The base fixes a small pan-tilt camera head to the deck of a model car or aircraft and holds the pan servo's horn still while everything above it turns. Heights are from the deck, positions from the pan axis. Four M2 screws with 4 mm heads hold it to the deck, at 14.25 mm to each side, 11.75 mm ahead and 20.75 mm behind. The nylon cross horn has its flat face 4 mm up and its arms fore-and-aft and across: 19.4 mm span, 3.8 mm wide, 1.5 mm thick, with a 6.7 mm hub above and 1.1 mm screw holes at 6 mm radius. Its 4 mm shaft screw head hangs 0.9 mm below that face and must be reachable from underneath. The turning servo case starts 12.7 mm up; its gear cover comes down to 8.7 mm within 8.5 mm of the axis. Loads are 0.15 N m of pan torque and 0.8 N m of tipping. Use is outdoors; 30,000 a year.

The horn must neither turn nor tip, so the base is built round its pocket. A cross-shaped rib holds the arms in a pocket 1.5 mm deep, with 0.1 mm of play a side. Four 1.5 mm screws come up from below at 6 mm radius; each takes 0.15 / (4 × 0.006) = 6.25 N at full torque, and 1.5 mm of plastic lies over its head. A 5 mm hole in the middle clears the shaft screw and lets a driver through.

The rib's ends run into a round boss, 24 mm across with a 1.1 mm wall, which ties them together. It stops at 11.8 mm, 0.9 mm under the turning case.

It is moulded in PA6 with a straight pull, so all holes and pockets run vertically. The 3 mm plate is hollowed by 1.4 mm underneath to keep the walls even. Solid pads stay at the corners, where the deck screws sit in 1.3 mm counterbores.

The part in FreeCAD (millimetres):

```python
"""Base."""

import math
import FreeCAD as App
import Part
from FreeCAD import Vector

DRAFT = 1.0
FINE_DRAFT = 0.6  # on the boss's inner wall
LEAD_IN = 0.3
ROOT_R = 0.5
HORN_CLEAR = 1.7
M2_CLEAR = 2.2
HORN_T = 1.5
HORN_HUB_D = 6.7
HORN_PLAY = 0.1
CROSS_W = 3.8
CROSS_RADII = (4.2, 6.0, 7.8)
CROSS_SCREW_R = CROSS_RADII[1]
BASE_W, BASE_L, BASE_T, BASE_R, BASE_EDGE_R = 34.5, 38.5, 3.0, 2.5, 0.5
BASE_Y = 4.5  # the plate's middle lies behind the boss
MOUNT_W, MOUNT_L, MOUNT_BORE_D, MOUNT_BORE_DEPTH = 28.5, 32.5, 4.3, 1.3  # four M2 screws
BASE_RIM, BASE_HOLLOW, BASE_PAD = 1.5, 1.4, 5.8
BOSS_D, BOSS_WALL, BOSS_TOP = 24.0, 1.1, 11.8
POCKET_Z, POCKET_WALL, ACCESS_D = 4.0, 1.0, 5.0
HORN_SCREW_BORE_D, BASE_SCREW_Z = 3.2, 2.5


def lean(length, angle=DRAFT):
    """How far a drafted face moves over that length."""
    return length * math.tan(math.radians(angle))


def rounded_rectangle(width, length, radius, centre):
    """Horizontal wire with rounded corners."""
    x, y = width / 2 - radius, length / 2 - radius
    corners = [(x, y), (-x, y), (-x, -y), (x, -y)]
    arcs = [Part.makeCircle(radius, centre + Vector(cx, cy, 0), Vector(0, 0, 1), 90 * i, 90 * (i + 1))
            for i, (cx, cy) in enumerate(corners)]
    edges = []
    for i, arc in enumerate(arcs):
        edges += [Part.makeLine(arcs[i - 1].Vertexes[-1].Point, arc.Vertexes[0].Point), arc]
    return Part.Wire(edges)


def rectangle(length, width, z):
    """Horizontal rectangle around the Z axis."""
    x, y = length / 2, width / 2
    return Part.makePolygon([Vector(-x, -y, z), Vector(x, -y, z), Vector(x, y, z),
                             Vector(-x, y, z), Vector(-x, -y, z)])


def cross(width, hub_radius, end_radius, z, height):
    """Upright cross with a round hub and round ends."""
    bottom = Vector(0, 0, z)
    arm = Part.makeBox(BOSS_D, width, height, Vector(-BOSS_D / 2, -width / 2, z))
    other_arm = arm.rotated(Vector(0, 0, 0), Vector(0, 0, 1), 90)
    hub = Part.makeCylinder(hub_radius, height, bottom)
    shape = arm.multiFuse([other_arm, hub])
    return shape.common(Part.makeCylinder(end_radius, height, bottom)).removeSplitter()


def grid(width, length):
    """Four points around the plate's middle."""
    return [Vector(sx * width / 2, BASE_Y + sy * length / 2, 0) for sx in (-1, 1) for sy in (-1, 1)]


inner_r, boss_h = BOSS_D / 2 - BOSS_WALL, BOSS_TOP - BASE_T
slot_w, hub_r = CROSS_W + 2 * HORN_PLAY, HORN_HUB_D / 2 + HORN_PLAY

inset = lean(BASE_T)
base = Part.makeLoft([
    rounded_rectangle(BASE_W, BASE_L, BASE_R, Vector(0, BASE_Y, 0)),
    rounded_rectangle(BASE_W - 2 * inset, BASE_L - 2 * inset, BASE_R - inset, Vector(0, BASE_Y, BASE_T)),
], True, True)
base = base.makeFillet(BASE_EDGE_R, [e for e in base.Edges if e.CenterOfMass.z > BASE_T - 0.01])

# hollow underside, with a rim and a pad at each corner
hollow_w, hollow_l = BASE_W - 2 * BASE_RIM, BASE_L - 2 * BASE_RIM
hollow = Part.makeBox(hollow_w, hollow_l, BASE_HOLLOW, Vector(-hollow_w / 2, BASE_Y - hollow_l / 2, 0))
pads = [Part.Face(rounded_rectangle(2 * BASE_PAD, 2 * BASE_PAD, BASE_R, p)).extrude(Vector(0, 0, BASE_HOLLOW))
        for p in grid(BASE_W, BASE_L)]
base = base.cut(hollow.cut(pads))

# boss
profile = Part.makePolygon([
    Vector(inner_r - lean(boss_h, FINE_DRAFT), 0, BASE_T),
    Vector(BOSS_D / 2 + lean(boss_h), 0, BASE_T),
    Vector(BOSS_D / 2, 0, BOSS_TOP),
    Vector(inner_r, 0, BOSS_TOP),
    Vector(inner_r - lean(boss_h, FINE_DRAFT), 0, BASE_T),
])
boss = Part.Face(profile).revolve(Vector(0, 0, 0), Vector(0, 0, 1), 360)
base = base.fuse(boss).removeSplitter()
circles = [e for e in base.Edges
           if isinstance(e.Curve, Part.Circle) and abs(e.CenterOfMass.z - BASE_T) < 1e-4]
root_r = max(e.Curve.Radius for e in circles)
base = base.makeFillet(ROOT_R, [e for e in circles if abs(e.Curve.Radius - root_r) < 1e-4])

# cross-shaped rib with the pocket that keys the servo's 19.4 mm cross horn
rib = cross(slot_w + 2 * POCKET_WALL, hub_r + POCKET_WALL, inner_r + BOSS_WALL / 2,
            BASE_T, POCKET_Z + HORN_T - BASE_T)
base = base.fuse(rib).removeSplitter()
base = base.cut(cross(slot_w, hub_r, inner_r - 0.2, POCKET_Z, HORN_T))

# lead-in
lead_l, lead_w, lead_z = 2 * (inner_r - 0.6), slot_w + 2 * LEAD_IN, POCKET_Z + HORN_T
lead_in = Part.makeLoft([
    rectangle(lead_l - 4 * LEAD_IN, lead_w - 4 * LEAD_IN, lead_z - 2 * LEAD_IN),
    rectangle(lead_l, lead_w, lead_z),
], True, True)
base = base.cut(lead_in)
base = base.cut(lead_in.rotated(Vector(0, 0, 0), Vector(0, 0, 1), 90))

# way to the shaft screw, and the horn's four screws
base = base.cut(Part.makeCylinder(ACCESS_D / 2, POCKET_Z))
for x, y in ((1, 0), (0, 1), (-1, 0), (0, -1)):
    p = Vector(x * CROSS_SCREW_R, y * CROSS_SCREW_R, 0)
    base = base.cut(Part.makeCylinder(HORN_CLEAR / 2, POCKET_Z, p))
    base = base.cut(Part.makeCylinder(HORN_SCREW_BORE_D / 2, BASE_SCREW_Z, p))

for p in grid(MOUNT_W, MOUNT_L):
    base = base.cut(Part.makeCylinder(M2_CLEAR / 2, BASE_T, p))
    base = base.cut(Part.makeCylinder(MOUNT_BORE_D / 2, MOUNT_BORE_DEPTH,
                                      p + Vector(0, 0, BASE_T - MOUNT_BORE_DEPTH)))

result = base.removeSplitter()
Part.show(result)
```
